- This rail runs from front to rear in the side of a laboratory bench. Each side has an upper and a lower one, and one piece should serve all four places.
- Ends: two legs whose facing sides are 728 mm apart. An M6 screw comes through each leg on the rail's axis and reaches 19 mm in.
- On the upper rails lies a flat motor unit, 720 mm deep. Its M6 threads face down, 280 mm either side of the rail's middle, and are reached from under the rail.
- A 1.5 mm side panel lies on the face toward the bench's middle, held by M5 screws 320 mm either side of the rail's middle. On the lower rails a tray's wall is clamped with it.
- Load: half of motor unit and deck, together about 51 kg, so 250 N spread along an upper rail, plus up to 129 N from a robot arm that lands on the deck.
- Environment: buffer drips, 70% ethanol.
- Quantity: 560 a year.

One rail has to fit left and right, above and below, and carry 250 N plus an arm's 129 N over 728 mm. I use stock slotted profile, 30 x 30 mm, sawn to 728 mm, drilled and tapped in a jig.

The spread load gives 250 x 728 / 8 = 22,800 N mm, and the arm at mid-span 129 x 728 / 4 = 23,500 N mm. The section modulus is about 2,700 mm³, so the stress is 17 MPa, and the rail sags about 0.8 mm.

The profile's core bore is the tapping size for M6, so each end only needs a thread, 24 mm deep for the 19 mm of screw. Two 6.6 mm holes pass upright through the rail for the motor unit's screws; in a lower rail they stay empty.

The M5 threads for the side panel run right across. A screw can then enter from either face, and left and right rails are the same piece.

CAD program (FreeCAD, mm):

```python
"""Side rail."""

import FreeCAD as App
import Part
from FreeCAD import Vector

DEPTH = 800
BAR = 30
PLATE = 6
SPAN = DEPTH - 2 * (PLATE + BAR)
SIDE_SCREW_Y = 320
STATOR_SCREW_Y = 280
X, Y, Z = Vector(1, 0, 0), Vector(0, 1, 0), Vector(0, 0, 1)
SIDES = (-1, 1)
CORE, CLEAR = {3: 2.5, 4: 3.3, 5: 4.2, 6: 5, 8: 6.8}, {3: 3.4, 4: 4.5, 5: 5.5, 6: 6.6}

# The bar stands along Z, with its bore and four slots, and is then laid along Y
bar = Part.makeBox(BAR, BAR, SPAN, Vector(-BAR / 2, -BAR / 2, -SPAN / 2))
bar = bar.makeFillet(2, [e for e in bar.Edges if e.Length > BAR + 1])

slot = [(0, 3.1), (-2.5, 3.1), (-2.5, 8.5), (-4.5, 8.5), (-8, 5)]
slot += [(a, -b) for a, b in reversed(slot)]
points = [Vector(BAR / 2 + a, b, -SPAN / 2) for a, b in slot]
groove = Part.Face(Part.makePolygon(points + points[:1])).extrude(Z * SPAN)

bore = Part.makeCylinder(CORE[6] / 2, SPAN, Vector(0, 0, -SPAN / 2))
bar = bar.cut([bore] + [groove.rotated(Vector(0, 0, 0), Z, 90 * i) for i in range(4)])
lay = App.Placement(Vector(0, 0, 0), App.Rotation(Vector(1, 1, 1), -120))
bar = bar.transformed(lay.toMatrix())

# Threads are plain; the leg screws' core holes are the bar's own bore
tools = []
for s in SIDES:
    # Screws through the legs, M6, threads 24 deep in the ends
    tools.append(Part.makeCylinder(6 / 2, 24, Vector(0, s * SPAN / 2, 0), Y * -s))

    # Stator screws, M6 clearance, with the seam turned clear of the slot lips
    at = Vector(0, s * STATOR_SCREW_Y, -BAR / 2 - 1)
    tools.append(Part.makeCylinder(CLEAR[6] / 2, BAR + 2, at).rotated(at, Z, 45))

    # Side screws, M5, tapped right through
    tools.append(Part.makeCylinder(5 / 2, BAR, Vector(-BAR / 2, s * SIDE_SCREW_Y, 0), X))

result = bar.cut(tools)
Part.show(result)
```
